A cage that spins a wafer cassette at 1,800 rpm hangs entirely from this part, which joins it to a hollow drive stem. The stem has a 44.4 mm flange that is welded on the rear face, and a 19.0 mm spigot that is seal-welded at the front face and dressed flush, so that no water gets into the joint; on the front face, four guide bars, three rods, two retainer cores and two small cassette stops are welded, the outermost reaching 137.3 mm from the axis, and each guide bar puts up to about 480 N of pull and 13 N m of bending on this face. The bowl allows a 330 mm swing, this part may weigh up to 5 kg, and for balance its lower side must lose about 3,840 g·mm; it works in deionised water with traces of acid, and 150 a year are made.

The cage welds to one flat face and the stem's flange to the other, so this is a plain plate of 316L, which suits both the welding and the wet service. It is laser-cut with stock, then faced, turned and bored on the large lathe, with bore and rim in one holding so that they run true.

At 298.5 mm across it leaves 12 mm outside the outermost rod for the weld and the balance drillings. The thickness is 7.94 mm, to hold the bar ends stiffly. That weighs 4.4 kg; 10 mm would come to 5.5 kg and break the limit.

The 19.05 mm bore gives the spigot 0.05 mm of play. Four blind drillings, 19.05 mm across and 3.3 deep, sit at radius 133 on the lower side and take out the 3,840 g·mm. They are in the rear face, so the face that carries the cage stays whole.

CAD program (CadQuery, mm):

```python
"""Drive disc. The front face is Z = 0, the rear face is toward +Z, and the lower side is toward -X."""

from math import cos, radians, sin
import cadquery as cq

RIM_CHAMFER = 0.8
HOLE_CHAMFER = 0.5
DISC_D, DISC_T = 298.5, 7.94
DISC_BORE = 19.05  # takes the stem's spigot
DISC_TRIM_D, DISC_TRIM_DEPTH, DISC_TRIM_R, DISC_TRIM_ANGLES = 19.05, 3.3, 133, (160, 170, 190, 200)


def polar(radius, angle):
    return radius * cos(radians(angle)), radius * sin(radians(angle))


DISC_TRIMS = [polar(DISC_TRIM_R, a) for a in DISC_TRIM_ANGLES]

disc = (
    cq.Workplane("XY")
    .circle(DISC_D / 2)
    .extrude(DISC_T)
    .edges("%CIRCLE")
    .chamfer(RIM_CHAMFER)
)
disc = (
    disc.faces(">Z")
    .workplane(origin=(0, 0, DISC_T))
    .hole(DISC_BORE)
    .faces(">Z")
    .edges(cq.selectors.RadiusNthSelector(0))
    .chamfer(HOLE_CHAMFER)
)
disc = (
    disc.faces(">Z")
    .workplane(origin=(0, 0, DISC_T))
    .pushPoints(DISC_TRIMS)
    .hole(DISC_TRIM_D, DISC_TRIM_DEPTH)
    .faces(">Z")
    .edges(cq.selectors.RadiusNthSelector(0))
    .chamfer(HOLE_CHAMFER)
)

result = disc
```
